A handle bar in front of a hospital cart is held off the frame by two spacers, 120 a year. Each stands between the front face of a 4.76 mm steel wall and the flat back of the bar, 126.2 mm apart, and passes through a 17 mm hole in the cart's plastic front. An M6 screw from inside the wall runs through to a thread 11 mm deep in the bar. People pull the bar with up to 200 N, half of it on each spacer, and wipe everything with disinfectant.

The screw takes the pull, and the spacer only has to stay stiff in compression and look like part of the handle. Drawn 6061 tube, 16 mm outside and 7 mm inside, needs nothing but two saw cuts and paint.

The 16 mm outside leaves 0.5 mm all round in the plastic front, so the handle's load stays off it, provided that the spacer is centred there while its screw is tightened. Loose on the screw, it can drop 0.5 mm and rest on the plastic; strips of 0.4 mm shim round it, drawn out afterwards, keep it clear. The 7 mm bore clears an M6 screw. Each end face has 163 mm² to bear on, so the tightened screw makes wall, spacer and bar act as one.

At 126.2 mm long it suits a standard M6 × 140 screw: 140 − 4.8 − 126.2 leaves 9 mm in the bar's thread, 1.5 times the screw's diameter.

The model, in FreeCAD:

```python
"""Front post."""

import FreeCAD as App
import Part
from FreeCAD import Vector

PANEL = 4.76
TUBE = 30
DESK_UPRIGHTS = {"front": (100, -118)}
BAR = {"front": -264}
POST_D, POST_BORE = 16, 7

DESK_WALL_Y = DESK_UPRIGHTS["front"][1] - TUBE / 2  # the steel wall's rear face
RIB_BACK = DESK_WALL_Y - PANEL
length = RIB_BACK - BAR["front"]

post = Part.makeCylinder(POST_D / 2, length)
bore = Part.makeCylinder(POST_BORE / 2, length)

result = post.cut(bore)
Part.show(result)
```
